Each motor rotor is balanced in two planes after assembly, to G2.5 at 8,000 rpm, by drilling material away. It can't be taken from the magnet, so a ring at each end of the magnet has to offer it.

- Shaft seat: 10.03 mm js5, hardened stainless steel. The ring must stay tight up to 100 °C with nothing but its fit.
- Magnet: 23.4 mm across, 157 g, with its poles on opposite sides, glued to the shaft with a gap of 0.06 mm on the diameter. The front ring touches its end and the rear one stands 0.5 mm off; neither must bridge the poles.
- A thin sleeve, 23.5 mm inside, covers the magnet and needs to reach 1 mm over each ring.
- The winding's bore is 25 mm.
- Rotor mass 0.3 kg; drill 2 mm.
- Two a motor, 2,000 a year.

The ring must be heavy, easy to drill and non-magnetic, since steel would lead the field from one pole to the other. Free-cutting brass C360 is all three. It is turned and reamed from bar.

The outside is 23.4 mm, equal to the magnet, so the sleeve slides over both. At 4 mm thick, the sleeve covers 1 mm and leaves a 3 mm band for the 2 mm drill.

That is enough. G2.5 at 838 rad/s allows 2.5 / 838 = 0.003 mm of offset, or 0.9 g mm for 300 g, to remain. The glue gap lets the magnet sit 0.03 mm off centre, which brings 157 × 0.03 = 4.7 g mm, or 2.4 g mm a ring. One hole 3 mm deep removes 0.08 g at about 10 mm radius, 0.8 g mm, so three side by side in each ring take that out, and there is rim for more.

The bore is 10 mm H6, a 0.03 mm press on the shaft. With the largest bore and the smallest seat it is 10.026 - 10.009 = 0.017 mm. Brass grows more than the steel: 10 × 0.00001 × 80 = 0.008 mm at 100 °C, so about 0.02 mm of press remains as a rule and 0.009 mm at the least, which is still tight. Chamfers of 0.3 mm lead it onto the shaft and into the sleeve.

The part in CadQuery (millimetres):

```python
"""Balance ring."""

import cadquery as cq

LEAD_IN = 0.3
MAGNET_D = 23.4
BALANCE_BORE, BALANCE_T = 10, 4

result = (
    cq.Workplane("XY")
    .circle(MAGNET_D / 2)
    .circle(BALANCE_BORE / 2)
    .extrude(BALANCE_T)
    .edges("%CIRCLE")
    .chamfer(LEAD_IN)
)
```
